This piece caps the two-tube column of a bowing robot and carries its hinge; 120 are needed a year. From the centre of its top face (x sideways, y back), 25 mm square tubes stand beneath at x = ±45, 6 mm hinge lugs stand on top at x = ±53 with tabs 10 wide and 5 deep at y = ±22, a 6 mm motor plate joins the underside at x = 6 to 12, y = 12.5 to 50, M6 stop bolts stand at (39, ±35), M12 switches at (-39, ±35), M4 rubber pads at (±67, ±52), and cables rise through a grommet for a 24 mm hole at (0, -26). A stop bolt can press down with 500 N and the motor plate up with 550 N, a moving link at x = 29 to 35 can come forward to y = 46, and everything stays inside an oval shell with half axes of 106 and 87 mm.

Most of this plate is a map of its neighbours, so I cut it flat by laser from 6 mm mild steel and weld it to the column. The lugs stand right above the tubes, and their load goes straight down.

The stop bolts set the thickness. One stands 22.5 mm behind the tube's face: 500 x 22.5 = 11 N m, which on a strip as wide as the tube, 25 mm, and 6 thick is about 75 MPa, a third of the 235 at which mild steel yields. Six millimetres also gives the M6 bolts a full diameter of thread and lets the 5 mm tabs end inside the plate.

The body is 126 x 100 mm. A plain rectangle out to the pads would leave no gap to the oval shell at its corners, so four rounded ears 18 mm wide reach out to them. Slots 0.1 mm clear all round set the lugs before welding. A notch in the back edge, to y = 44.5, lets the link pass.

The part in CadQuery (millimetres):

```python
"""Waist plate, with an ear for each rubber pad and slots for the lugs' tabs. Its origin is the centre of its underside; the top face lies at z = 6."""

import math

import cadquery as cq

THICK = 4
HEAVY = 6
PIN_L = 10
CABLE_HOLE_D = 24
WAIST_SIZE = (126, 100)
LOOM_Y = -26
PADS = [(x, y) for x in (-67, 67) for y in (-52, 52)]
LUG_X = 50
LUG_TAB = (10, 5)
LUG_TAB_Y = 22
ROCKER_X = 41
PIN_X = ROCKER_X - THICK                    # the link's middle lies PIN_L / 2 inside this
STOP_X, STOP_Y = ROCKER_X - THICK / 2, 35    # stop bolts (BUFFERS) at +x, switches (LIMITS) at -x
LIMIT_BUSH = (12, 14)
BUFFERS, LIMITS = ([(side * STOP_X, way * STOP_Y) for way in (1, -1)] for side in (1, -1))

part = cq.Workplane("XY").rect(*WAIST_SIZE).extrude(HEAVY).edges("|Z").fillet(5)
for x, y in PADS:
    ear = (
        cq.Workplane("XY")
        .center(0.8 * x, 0.8 * y)
        .slot2D(0.4 * math.hypot(x, y) + 18, 18, math.degrees(math.atan2(y, x)))
        .extrude(HEAVY)
    )
    part = part.union(ear)

notch = (                                   # lets the link pass where it comes furthest forward
    cq.Workplane("XY")
    .center(PIN_X - PIN_L / 2, WAIST_SIZE[1] / 2)
    .rect(12, 11)
    .extrude(HEAVY)
    .edges("|Z")
    .fillet(2.5)
)
part = part.cut(notch)

tab_slots = (
    cq.Workplane("XY")
    .rarray(2 * LUG_X + HEAVY, 2 * LUG_TAB_Y, 2, 2)
    .rect(HEAVY + 0.2, LUG_TAB[0] + 0.2)
    .extrude(HEAVY)
)
part = part.cut(tab_slots)

for spots, d in ((PADS, 4), (BUFFERS, 6), (LIMITS, LIMIT_BUSH[0] + 0.4), ([(0, LOOM_Y)], CABLE_HOLE_D)):
    part = part.cut(cq.Workplane("XY").pushPoints(spots).circle(d / 2).extrude(HEAVY))

result = part
```
